Three cross rails join the front uprights of a transformer cabinet and carry its electrical gear; we need 180 a year, all alike. The uprights offer flat front faces from 212 to 252 mm either side of the middle, where the skin begins.

Positions along the rail, from the middle, right positive:
- middle rail: four terminal insulators on M8 bolts from behind, at −170, −120, −70 and +10 mm;
- all rails: a choke panel on M8 bolts at +75 mm, and on the top and bottom rails also at +195 mm;
- top rail: a fuse carrier on M4 screws at −152.5 and −102.5 mm.

The panel and fuse carrier go on last, from the front, when nobody can reach behind. Allow 19 kg for panel and chokes, with the chokes centred 95 mm in front of the rail. Site cables also pull on the terminals. Live bars cross 24 mm above the middle rail's centre line and need 5.5 mm of air.

Everything here hangs in front of the rail and tries to twist it, so I use a closed section: square steel tube, 25 × 25 × 3 mm, in S235. Its torsion constant is about 22³ × 3 = 32,000 mm⁴. An open channel of the same wall would have about 600.

Bending is slight. If one rail took all 19 kg at the +75 mm bolt, the moment would be 17 N m, or about 12 MPa.

The tube is sawn to 480 mm and laps each upright by 28 mm. Its top stays 11.5 mm below the live bars.

All three rails are drilled to one pattern, so they can't be mixed up. M8 bolts pass through 9 mm holes in both walls. At the two panel positions the rear hole is opened to 10.5 mm for the collar of a weld nut, because no spanner reaches there later. The fuse carrier's M4 threads are cut in the 3 mm front wall, which holds four turns.

CAD program (CadQuery, mm):

```python
"""Rail."""

import cadquery as cq

CLEAR = {3: 3.4, 4: 4.5, 5: 5.5, 6: 6.6, 8: 9, 10: 11, 12: 13}
WELD_NUT = {8: (14, 6.5, 10.5, 0.9), 12: (19, 10, 14.8, 1.4)}  # DIN 929: flats, height, the hole for its collar, the collar's height
RAIL, RAIL_WALL, RAIL_L = 25, 3, 480
TURNS = 266
TAP_TURN = 228
STUD_X = {"tap": -170, "line": -120, "common": -70, "brush": -31}
LEAD_TURNS = {"tap": TAP_TURN, "line": TURNS, "common": 1}
CHOKE_PANEL_X = (75, 195)
OUTPUT_X = 10
BUS_X = [STUD_X[name] for name in LEAD_TURNS]
TERMINAL_X = [*BUS_X, OUTPUT_X]
RAIL_HOLES = [*TERMINAL_X, *CHOKE_PANEL_X]
DIN_HOLES = 50
FUSE_HOLDER = (17.5, 80, 66)
FEED_FUSE_X = (STUD_X["tap"] + STUD_X["line"]) / 2 + FUSE_HOLDER[0]  # on the frame's top rail; its first pole is as near the tap stud as the line stud
FEED_FUSE_SCREWS = [FEED_FUSE_X + x * DIN_HOLES / 2 for x in (-1, 1)]


def holes(plane, places, d):
    return cq.Workplane(plane).pushPoints(places).circle(d / 2)


bore = (
    cq.Workplane("XY")
    .box(RAIL_L, RAIL - 2 * RAIL_WALL, RAIL - 2 * RAIL_WALL)
    .edges("|X")
    .fillet(RAIL_WALL)
)

rail = (
    cq.Workplane("XY")
    .box(RAIL_L, RAIL, RAIL)
    .edges("|X")
    .fillet(2 * RAIL_WALL)
    .cut(bore)
    .cut(holes("XZ", [(x, 0) for x in RAIL_HOLES], CLEAR[8]).extrude(RAIL, both=True))
    .cut(holes("XZ", [(x, 0) for x in CHOKE_PANEL_X], WELD_NUT[8][2]).extrude(-RAIL))
    .cut(holes("XZ", [(x, 0) for x in FEED_FUSE_SCREWS], 4).extrude(RAIL))
)

result = rail
```
